A child pushing a nail into one hole of a mains socket must meet a closed door; a plug must open it. Heights run from the shutter's underside, and the pin axes stand at x = ±9.5, y = 0.

- Covers two 5.5 mm holes when shut; clears 4.8 mm pins after sliding 6 mm in +y.
- Room: 29.1 mm in x; end walls at y = −2.85 and 9.3; carrier floor at −1.5; well floor at 6.65.
- Guide: a round-bottomed groove 2.7 mm wide, bottom at −2.3, from y = −7.2 to 12.65.
- Lugs on the carrier floor, 0.6 mm high, start at y = 3.6 and x = ±12.45. One probe at 20 N must make the shutter catch there.
- Return spring: 4 mm across, axis at 3.8, from y = −1.35 to 12.65; 0.8 N shut, 2.4 N open.
- Two pins open it with under 20 N at a friction of 0.4, also when 3 degrees askew.
- Dry indoor use, 100,000 a year.

PA6 slides well and takes knocks, and the shape draws from a simple two-plate injection mould.

The shutter is a bar 27.5 mm long on a keel 13.3 mm long. The long keel keeps it straight as it slides, and its round underside lets the bar rock. A single probe drops one end by 1.5 mm to the floor, squarely in front of the lug. The other end would rise as much, and there is only 1.15 mm above it, even with the well floor at 7.65 as asked for below, so the top falls away outward from x = 9.5.

The ramps stand at 50 degrees. Two pins then need 2.4 / (tan(50° − 21.8°) − 0.4) = 18 N at most; at 45 degrees it would be about 85. That holds on the ramp itself, so the bar is 6.5 mm high. The ramp's top edge then lies at y = 2.31, and the round end of a 4.8 mm pin meets the ramp itself, at y = 1.84, or at 2.19 when it stands 0.35 mm off centre in its 5.5 mm hole. On a bar 5.5 mm high the pin would first meet the top edge, at about 38 degrees, and would stick there at a friction above 0.34, short of the brief's 0.4; at 6 mm an off-centre pin would still stick above 0.36. The higher bar takes 1 mm more room than the brief gives, and without it the shutter doesn't fit. The designers of the carrier and the well are therefore asked to put the well floor at 7.65, which moves the carrier floor and the contacts back by 1 mm from the well floor. Opening is still to be tested. A plug 3 degrees askew lowers one end by 0.7 mm, which still passes over the lug.

A taller hub in the middle holds the spring in a 4.6 mm slot, behind a 1.5 mm wall. It is 7.25 mm high and ends 0.4 mm under the raised well floor, so that the keel can't lift out of its groove. Two pockets underneath keep the walls even below the ramps.

The part in FreeCAD (millimetres):

```python
"""Shutter. It slides and rocks on a long keel, which keeps it from slewing and from tipping backward."""

from math import asin, degrees, radians, tan
import FreeCAD as App
import Part
from FreeCAD import Vector

draft = 0.6
wall = 1.5
hole_pitch = 19
# The bar is high enough for a pin's round end to meet the ramp itself, not its top edge. It needs the well floor at 7.65, where the brief has 6.65.
shutter_w, shutter_h, shutter_front, shutter_rear = 27.5, 6.5, -2.85, 3.3
ramp_angle, ramp_land, crest_x, hub_w, hub_h, hub_crest_x = 50, 0.35, hole_pitch / 2, 7, 7.25, 0.5
keel_w = 2.4
keel_z = -1.1
keel_front = -7
keel_rear = 6.3
rock_room = 1.5
rock = round(degrees(asin(2 * rock_room / shutter_w)), 1)
spring_d = 4
spring_y = shutter_front + wall
spring_bed = 1.8
spring_slot = spring_d + 0.6
pocket_w, pocket_l, pocket_x, pocket_y, pocket_h = 8.5, 1.6, 8.2, 1.2, 2.4
depth, middle = shutter_rear - shutter_front, (shutter_rear + shutter_front) / 2


def prism(width, length, height, x=0, y=0):
    """A drafted block that narrows upward from z = 0."""
    inset = height * tan(radians(draft))
    a, b = width / 2, length / 2
    wedge = Part.makeWedge(-a, 0, -b, inset - b, inset - a, a, height, b, b - inset, a - inset)
    return wedge.rotated(Vector(0, 0, 0), Vector(1, 0, 0), 90).translated(Vector(x, y, 0))


def extruded(points, along):
    """A closed outline, extruded."""
    return Part.Face(Part.makePolygon(points + points[:1])).extrude(along)


def rectangle(width, length, y, z):
    """A level outline, centred on x = 0 and y."""
    a, b = width / 2, length / 2
    return Part.makePolygon(
        [Vector(-a, y - b, z), Vector(a, y - b, z), Vector(a, y + b, z), Vector(-a, y + b, z), Vector(-a, y - b, z)]
    )


def shutter_pockets():
    """They keep the wall even under the ramps."""
    right, left = [prism(pocket_w, pocket_l, pocket_h, side * pocket_x, pocket_y) for side in (1, -1)]
    return right.fuse(left)


def keel(width, front, rear, bottom, top):
    """A fin along y with a round underside."""
    centre = bottom + width / 2
    fin = Part.makeCylinder(width / 2, rear - front)
    fin = fin.rotated(Vector(0, 0, 0), Vector(1, 0, 0), -90).translated(Vector(0, front, centre))
    return fin.fuse(Part.makeBox(width, rear - front, top - centre, Vector(-width / 2, front, centre)))


def shutter_slopes(x, z):
    """The top falls away to both sides from here, so that the raised side clears the well's floor until the other is locked."""
    slope = tan(radians(rock + 2))
    eaves = z - (shutter_w - x) * slope
    outline = [(-shutter_w, -1), (shutter_w, -1), (shutter_w, eaves), (0, z + x * slope), (-shutter_w, eaves)]
    return extruded([Vector(px, -2 * depth, pz) for px, pz in outline], Vector(0, 4 * depth, 0))


hub = prism(hub_w, depth, hub_h, y=middle).common(shutter_slopes(hub_crest_x, hub_h))

ramp_top = ramp_land + depth * tan(radians(ramp_angle))
ramp = extruded(
    [
        Vector(-shutter_w, shutter_front, ramp_land),
        Vector(-shutter_w, shutter_rear, ramp_top),
        Vector(-shutter_w, shutter_front, ramp_top),
    ],
    Vector(2 * shutter_w, 0, 0),
)

# The spring's slot widens upward and is open to the rear.
flare = 2 * hub_h * tan(radians(draft))
slot = Part.makeLoft(
    [
        rectangle(spring_slot, depth, spring_y + depth / 2, spring_bed),
        rectangle(spring_slot + flare, depth + flare, spring_y + depth / 2, spring_bed + hub_h),
    ],
    True,
    True,
)

shutter = (
    prism(shutter_w, depth, shutter_h, y=middle)
    .cut(ramp)
    .common(shutter_slopes(crest_x, shutter_h))
    .fuse(hub)
    .fuse(keel(keel_w, keel_front, keel_rear, keel_z - keel_w / 2, 0))
    .cut(slot)
    .cut(shutter_pockets())
    .removeSplitter()
)

result = shutter
Part.show(result)
```
